- Grips four leads where they leave a robot joint's hollow shaft, or the column below the robot, so that twisting stops there and doesn't reach the plugs.
- Sits in a clamp with a 22 mm bore, 6.4 mm deep, over a lip with an 18 mm hole. A tie draws the clamp's fingers inward.
- Datum: the bore's axis. Air tube, 6 mm, at (-3.1, -3.1); bus cable, 6 mm, at (-3.1, 3.1); two power cores, 5.5 mm, at (3.1, 3.1) and (3.1, -3.1).
- The leads already carry plugs and lugs when it goes on.
- The joint turns up to 210° each way.
- Warm and dry, under a closed cap or in a cabinet; it must not cut the insulation.
- 600 a year.

The bush has to press on four leads at once without hurting them, so it is rubber: EPDM, cut by laser from 6 mm sheet. At 600 a year that needs no mould, and the shape is the same through its whole thickness.

It is 22.6 mm across, 0.6 mm more than the clamp's bore, so it is already squeezed before the tie is pulled tight. Its holes match the leads' own diameters.

The leads lie only 0.2 to 0.7 mm apart. Rubber webs that thin would tear, so the square between the four centres is cut away and the holes join into one opening. About 4 mm of rubber is left outside each lead to pass on the pressure.

A 0.6 mm slit runs from the rim to the middle, between air tube and bus. The bush opens there and goes round leads that have their plugs on.

The part in FreeCAD (millimetres):

```python
"""Large harness bush. Slit, to go round leads that have their plugs on; it is drawn before the clamp squeezes it."""

import math
import FreeCAD as App
import Part
from FreeCAD import Vector

BUNDLE = ((-3.1, -3.1), (-3.1, 3.1), (3.1, 3.1), (3.1, -3.1))  # air tube, bus and both power cores, as they lie in a tube
AIR_D = 6
BUS_D = 6
BUSH_R = 11
BUSH_T = 6
BUSH_SQUEEZE = 0.3
SLIT = 0.6
LARGE = dict(core=5.5)


def bundle(core):
    """Place and size of air tube, bus and both power cores."""
    return list(zip(BUNDLE, (AIR_D, BUS_D, core, core)))


def line(a, b):
    return Part.LineSegment(Vector(*a), Vector(*b)).toShape()


def arc(a, b, c):
    return Part.Arc(Vector(*a), Vector(*b), Vector(*c)).toShape()


leads = bundle(LARGE["core"])
(ax, ay), (bx, by), (cx, cy), (dx, dy) = [at for at, _ in leads]
ar, br, cr, dr = [d / 2 for _, d in leads]

r = BUSH_R + BUSH_SQUEEZE
h = SLIT / 2

# Where the slit meets the rim, the air tube's hole and the bus's hole
rim_x = -math.sqrt(r**2 - h**2)
air_x = ax - math.sqrt(ar**2 - (ay + h)**2)
bus_x = bx - math.sqrt(br**2 - (by - h)**2)

# The holes open into the square between their centres
profile = Part.Wire([
    arc((rim_x, -h), (r, 0), (rim_x, h)),
    line((rim_x, h), (bus_x, h)),
    arc((bus_x, h), (bx, by + br), (bx + br, by)),
    line((bx + br, by), (cx - cr, cy)),
    arc((cx - cr, cy), (cx + cr, cy), (cx, cy - cr)),
    line((cx, cy - cr), (dx, dy + dr)),
    arc((dx, dy + dr), (dx + dr, dy), (dx - dr, dy)),
    line((dx - dr, dy), (ax + ar, ay)),
    arc((ax + ar, ay), (ax, ay - ar), (air_x, -h)),
    line((air_x, -h), (rim_x, -h)),
])
bush = Part.Face(profile).extrude(Vector(0, 0, BUSH_T))

result = bush
Part.show(result)
```
